Grease leaves the back of a flexible ball bearing when its oval hub spins at up to 7,000 rpm. Please design a barrier that turns with the hub and keeps grease behind the balls.

Heights are from the bearing's rear face, positive toward the balls.

- Hub: an oval seat, 36.03 x 35.12 mm, with a round shoulder 39.6 mm across behind it. The barrier is held between this shoulder and the bearing's inner race, and the shoulder's position can follow its thickness.
- Inner race: about 38 mm across at its rear, oval like the hub.
- Balls: on a 42.3 mm circle, starting at 0.22 mm.
- Outer race: does not turn. Its rear opening is 46.6 mm across, and the wave draws it in by 0.21 mm on each side. The barrier must not touch it.

There is no load beyond the clamping. Quantity: 3,000 a year.

A flat ring does this job, because shoulder and race already clamp it. It is laser cut from 0.3 mm stainless 304 sheet, which needs no forming and no tool.

The bore is oval like the hub and 0.3 mm larger in diameter, 36.33 × 35.42 mm. It drops over the seat with 0.15 mm of room all round, and still leaves about 0.8 mm under the inner race for clamping. A round bore that cleared the long axis could sit off centre along the short one.

The outside is round, 44.8 mm across. It reaches past the ball circle and covers most of the gap between the races. Where the outer race is drawn in, 23.31 − 0.21 − 22.4 = 0.7 mm of clearance remains. The ring lies wholly behind the bearing's rear face, so the balls pass 0.22 mm in front of it.

CAD program (CadQuery, mm):

```python
"""Shield. Holds grease behind the balls; clamped between the hub's shoulder and the inner race.

z = 0 is the shield's rear face, SHIELD_T behind the bearing's rear face.
"""

import cadquery as cq

MODULE = 0.21
WAVE = MODULE  # over the balls the thin sleeve around the bearing stands out by this on the hub's long axis, and in on the short one
FLEX_BORE_D = 49.1
WAVE_BORE_D = 35.56
WAVE_D = 49.07
WAVE_PLAY, CAM_FIT = 0.02, 0.015  # the bearing's radial play
CAM_D = WAVE_BORE_D + CAM_FIT
WAVE_SECTION = (WAVE_D - WAVE_BORE_D - WAVE_PLAY) / 2  # a ball and both races, pressed together
OVAL = FLEX_BORE_D / 2 + WAVE - WAVE_SECTION - CAM_D / 2  # hub and bearing together lift that sleeve, of bore FLEX_BORE_D, by WAVE
SHIELD_D = 44.8
SHIELD_T, SHIELD_BORE_D = 0.3, CAM_D + 0.3


def oval(d):
    return d / 2 + OVAL, d / 2 - OVAL


result = (
    cq.Workplane("XY")
    .circle(SHIELD_D / 2)
    .ellipse(*oval(SHIELD_BORE_D))
    .extrude(SHIELD_T)
)
```
